Four panel fittings of a robot's pack have to sit close under a window in its hood, but must stay behind when the hood is taken off. They need a support on the back plate.

With the origin on that plate, below the window's middle: the hood's inner face is 110 out, and its window is 126 wide and 30 high. The fittings have 12 mm necks and sit in a row at 26 and 50 either side of the middle. One is a breaker whose body is 19 wide, 42 high and 32 deep.

A converter 124 wide over its feet and 34 deep is on the plate underneath and stays there. The plate has M4 threads at 79 either side, 16 above and below. The hood's flanges are 86.5 either side. Plugs are pushed in with about 50 N. Two a year.

The support has to bridge the converter and reach almost to the hood, which suggests a hat: one strip of 5052-H32, 2 thick and 48 wide, laser-cut and bent four times, then painted.

Its top stands at 109, 1 mm under the hood. The legs are 128 apart inside, 2 mm clear of the converter's feet on each side. The feet turn outward to 84 and so stay inside the hood's flanges. The 48 mm width covers the breaker's 42.

Four 12.2 mm holes take the necks. The feet have 5.5 mm holes for M4 screws, since four bends between them add up their errors.

A 50 N push on a fitting at 26, with the top taken as a beam on two supports, gives 50 × 40 × 92 / 132 = 1,390 N mm, and 58 MPa in the 35.8 by 2 section left beside its hole. The legs' stiffness lowers that further.

The model, in CadQuery:

```python
"""Switch bracket. A hat that stands on the back plate, and holds the switch and the sockets just under a window of the hood."""

import cadquery as cq

PACK_DEEP = 110
BRACKET_HALF, BRACKET_FOOT, BRACKET_H, BRACKET_T, BRACKET_TOP, BRACKET_SCREWS = 66, 84, 48, 2, PACK_DEEP - 1, (79, 16)
SOCKET_HOLE = 12.2
BACK_PANEL = {"Main switch": 50, "Charging socket": 26, "Remote stop socket": -26, "Data socket": -50}  # across
HOOD_R = 2
FOOT_HOLE = 5.5  # wide, for the four bends between the feet

half, top, t, r = BRACKET_HALF, BRACKET_TOP, BRACKET_T, HOOD_R
bracket = (
    cq.Workplane("XZ")
    .moveTo(0, top)
    .lineTo(half - t - r, top)
    .tangentArcPoint((half, top - t - r), relative=False)
    .lineTo(half, t + r)
    .tangentArcPoint((half + r, t), relative=False)
    .lineTo(BRACKET_FOOT, t)
    .lineTo(BRACKET_FOOT, 0)
    .lineTo(half + r, 0)
    .tangentArcPoint((half - t, t + r), relative=False)
    .lineTo(half - t, top - t - r)
    .tangentArcPoint((half - t - r, top - t), relative=False)
    .lineTo(0, top - t)
    .close()
    .extrude(BRACKET_H / 2, both=True)
    .mirror("YZ", union=True)
)
bracket = (
    bracket.faces(">Z")
    .workplane(origin=(0, 0, top))
    .pushPoints([(x, 0) for x in BACK_PANEL.values()])
    .hole(SOCKET_HOLE)
)
bracket = (
    bracket.faces(">Z")
    .workplane(origin=(0, 0, top))
    .rarray(2 * BRACKET_SCREWS[0], 2 * BRACKET_SCREWS[1], 2, 2)
    .hole(FOOT_HOLE)
)

result = bracket
```
